Joins an upright of a cargo rail to the edge of a vehicle's deck, so that the rail can be unbolted.

- Datum: the upright's axis at the deck's surface. The upright is a 38 or 40 mm steel tube, to be welded on; the far end of the tube is closed by welding too.
- Deck: 3 mm sheet over a box beam with a 6 mm wall, whose flat top ends 19 mm outboard of the datum. The deck's edge lies 30 mm outboard and turns down there, with an outer radius of 6 mm, for 60 mm.
- Two M6 threads in the beam, 36 mm to each side along the edge, level with the upright's axis.
- Load: 1 kN outward, 188 mm above the deck.
- Outdoors, painted surroundings.
- 1,200 a year.

The push tips the foot about the edge of the beam's flat top, only 19 mm from the bolts: 188 N m / 0.019 m = 9.9 kN, or about 5 kN a bolt. Each bolt sits 16 mm from the tube's wall. Across the 54 mm of flat plate, 5 mm thick, that bends it to about 350 MPa. So it is S355, laser-cut and bent; in S235 it would yield. Even S355 is at its limit here, so the foot has to be tested.

The foot is 96 mm long, which leaves 12 mm beyond each bolt. A lip turns down over the deck's edge to 23 mm below the surface. It stiffens the plate, which the figure above doesn't count. The bend's inner radius is 7.5 mm, larger than the deck's 6 mm corner, so the lip stands 1.5 mm off the deck's edge to let the bend clear that corner.

A 5.5 mm hole under the tube vents it, since welding closes its other end.

The part in FreeCAD (millimetres):

```python
"""Side foot. The upright's axis meets the deck's surface at (0, 590, 740); x runs along the deck's edge, y outboard and z up."""

import math

import FreeCAD as App
import Part
from FreeCAD import Vector


def grid(xs, ys):
    return [(x, y) for x in xs for y in ys]


def both(*values):
    return [way * v for v in values for way in (-1, 1)]


CLEAR = {3: 3.4, 4: 4.5, 5: 5.5, 6: 6.6, 8: 9, 10: 11, 12: 13.5, 16: 17.5, 20: 21}  # ISO 273 clearance holes
DECK_Z = 740
DECK_HALF = 620
SKIN, SKIN_R = 3, 3
FOOT_T, FOOT_R = 5, 7.5
FOOT_Z = DECK_Z + FOOT_T
RAIL_Y = 590
FOOT_HALF, FOOT_BOLT, FOOT_IN, FOOT_LIP = 48, 36, 560, 28


def holes(piece, z, points, diameter, depth):
    """Drills the piece from the level z, downwards."""
    drills = [Part.makeCylinder(diameter / 2, depth, Vector(x, y, z - depth)) for x, y in points]
    return piece.cut(drills)


def foot_section(x):
    """Section of a bent sheet."""
    lip = DECK_HALF + FOOT_R - SKIN - SKIN_R  # clears the deck's bend
    end = FOOT_Z - FOOT_LIP
    outer_r = FOOT_R + FOOT_T
    bend_y, bend_z = lip - FOOT_R, DECK_Z - FOOT_R
    c = math.sqrt(0.5)

    a = Vector(x, FOOT_IN, DECK_Z)
    b = Vector(x, bend_y, DECK_Z)
    b_mid = Vector(x, bend_y + FOOT_R * c, bend_z + FOOT_R * c)
    d = Vector(x, lip, bend_z)
    e = Vector(x, lip, end)
    f = Vector(x, lip + FOOT_T, end)
    g = Vector(x, lip + FOOT_T, bend_z)
    g_mid = Vector(x, bend_y + outer_r * c, bend_z + outer_r * c)
    h = Vector(x, bend_y, FOOT_Z)
    i = Vector(x, FOOT_IN, FOOT_Z)

    edges = [
        Part.LineSegment(a, b).toShape(),
        Part.Arc(b, b_mid, d).toShape(),
        Part.LineSegment(d, e).toShape(),
        Part.LineSegment(e, f).toShape(),
        Part.LineSegment(f, g).toShape(),
        Part.Arc(g, g_mid, h).toShape(),
        Part.LineSegment(h, i).toShape(),
        Part.LineSegment(i, a).toShape(),
    ]
    return Part.Face(Part.Wire(edges))


foot = foot_section(-FOOT_HALF).extrude(Vector(2 * FOOT_HALF, 0, 0))
foot = holes(foot, FOOT_Z, grid(both(FOOT_BOLT), [RAIL_Y]), CLEAR[6], FOOT_T)
foot = holes(foot, FOOT_Z, [(0, RAIL_Y)], 5.5, FOOT_T)  # vents the tube

result = foot
Part.show(result)
```
